In a servo's gear train, this wheel takes the drive from one pinion and passes it to another on its own axis. A fixed tower stands in between. Heights are in mm from the wheel's underside.

- Driving pinion: 12 teeth, module 0.3, 20 degrees, shift +0.4, centres 9 apart, in reach up to 1.5.
- Driven pinion, on the wheel's axis: 10 teeth, module 0.4, shift +0.4, shortened to 4.4 across from 4.5 to 6.0. It must turn with the wheel without play.
- Tower on the same axis: 6.6 across, up to 4.3.
- Neighbours: a gear 6.4 across, 9 from the axis, from 1.7 up; a wheel 14.5 across on that gear's axis, from 6.3 up.
- Torque: 0.22 N m at stall, both ways.
- Greased; 1,500 a year.

The tower decides the shape: a hollow hat, with teeth round its brim and the driven pinion in its crown. Centres of 9 mm at module 0.3 give 60 teeth, less 12, so the brim has 48. With a shift of -0.4 it is 14.8 mm across, and its face is 1.4 mm.

The hollow is 7.4 mm wide, 0.4 mm clear of the tower all round. The outside is 9.6 mm, which leaves a 1.1 mm wall and 1.0 mm to the neighbouring gear. The 1.5 mm crown ends 0.3 mm below the wheel above.

The crown's bore has ten slots shaped like the pinion's teeth. The flanks carry the torque, and only the slots' round ends are tight, by 0.01 mm on the diameter. Teeth loaded with 31 N in a 1.4 mm face want hard flanks, so the hat is turned from 16MnCr5, hobbed and case-hardened.

The model, in FreeCAD:

```python
"""Hat wheel."""

import math
import FreeCAD as App
import Part
from FreeCAD import Vector

STAGE_1 = (0.3, 9, 51, 1)
STAGE_2 = (0.3, 12, 48, 1.4)
STAGE_3 = (0.4, 10, 35, 2.2)
PRESSURE_ANGLE = 20
SHIFT = 0.4
BACKLASH = 0.01
LIGHT_PRESS = 0.01
THRUST_T = 0.2
WHEEL_GAP = 0.3
DECK_Z = 24.6
FIRST_PINION_L = 2.8
HAT_PINION_L = 4
UPPER_PINION_L = 6.8
HAT_STUB_D = 4.4
FIRST_Z = DECK_Z + THRUST_T
UPPER_Z = FIRST_Z + FIRST_PINION_L + THRUST_T
TRAIN_TOP = UPPER_Z + UPPER_PINION_L
HAT_Z, HAT_PINION_Z = FIRST_Z + STAGE_1[3] + WHEEL_GAP, TRAIN_TOP - HAT_PINION_L
HAT_D, HAT_HOLLOW_D, HAT_CROWN = 9.6, 7.4, 1.5


def polar(radius, degrees):
    return Vector(radius * math.cos(math.radians(degrees)), radius * math.sin(math.radians(degrees)), 0)


def spline(points):
    curve = Part.BSplineCurve()
    curve.interpolate(points)
    return curve.toShape()


def tip_d(module, teeth, shift):
    return module * (teeth + 2 + 2 * shift)


def root_d(module, teeth, shift):
    return module * (teeth - 2.5 + 2 * shift)


def half_tooth(radius, module, teeth, shift, thinned=BACKLASH):
    """Half the angle that an involute tooth takes up at this radius."""
    alpha = math.radians(PRESSURE_ANGLE)
    at = math.acos(min(module * teeth * math.cos(alpha) / 2 / radius, 1))
    thick = module * (math.pi / 2 + 2 * shift * math.tan(alpha)) - thinned
    return math.degrees(thick / (module * teeth) + math.tan(alpha) - alpha - math.tan(at) + at)


def gear_plan(module, teeth, shift):
    """Involute teeth with round roots, the first on +x."""
    root, tip, gap = root_d(module, teeth, shift) / 2, tip_d(module, teeth, shift) / 2, 180 / teeth
    foot = max(root + module / 2, module * teeth * math.cos(math.radians(PRESSURE_ANGLE)) / 2)
    flank = [(r, half_tooth(r, module, teeth, shift)) for r in (foot + (tip - foot) * (k / 4) ** 1.5 for k in range(5))]
    open_by, land = gap - flank[0][1], flank[-1][1]
    tooth = [
        spline([polar(r, -half) for r, half in flank]),
        Part.Arc(polar(tip, -land), Vector(tip, 0, 0), polar(tip, land)).toShape(),
        spline([polar(r, half) for r, half in reversed(flank)]),
        spline([polar(r, gap + share * open_by) for r, share in ((foot, -1), (root + module / 8, -0.75), (root, 0), (root + module / 8, 0.75), (foot, 1))]),
    ]
    return Part.Face(Part.Wire([edge.rotated(Vector(0, 0, 0), Vector(0, 0, 1), 2 * k * gap) for k in range(teeth) for edge in tooth]))


def wheel_bore(stage, stub_d):
    """The corners of a wheel's bore. Its slots are as wide as the shortened teeth of this stage's pinion, and their round ends are a light press on the ground tips."""
    module, teeth = stage[:2]
    inside, outside = (root_d(module, teeth, SHIFT) + module) / 2, (stub_d - LIGHT_PRESS) / 2
    flank = [(r, half_tooth(r, module, teeth, SHIFT)) for r in (inside + (outside - inside) * k / 5 for k in range(6))]
    tooth = [(r, -half) for r, half in flank] + [(outside, share * flank[-1][1]) for share in (-0.5, 0, 0.5)] + flank[::-1]
    return [polar(r, k * 360 / teeth + half) for k in range(teeth) for r, half in tooth]


hollow = HAT_PINION_Z - HAT_Z
gear = gear_plan(STAGE_2[0], STAGE_2[2], -SHIFT).extrude(Vector(0, 0, STAGE_2[3]))
gear = gear.fuse(Part.makeCylinder(HAT_D / 2, hollow + HAT_CROWN)).removeSplitter()
gear = gear.cut(Part.makeCylinder(HAT_HOLLOW_D / 2, hollow))
corners = wheel_bore(STAGE_3, HAT_STUB_D)
bore = Part.Face(Part.makePolygon(corners + corners[:1])).extrude(Vector(0, 0, HAT_CROWN))
gear = gear.cut(bore.translated(Vector(0, 0, hollow)))

result = gear
Part.show(result)
```
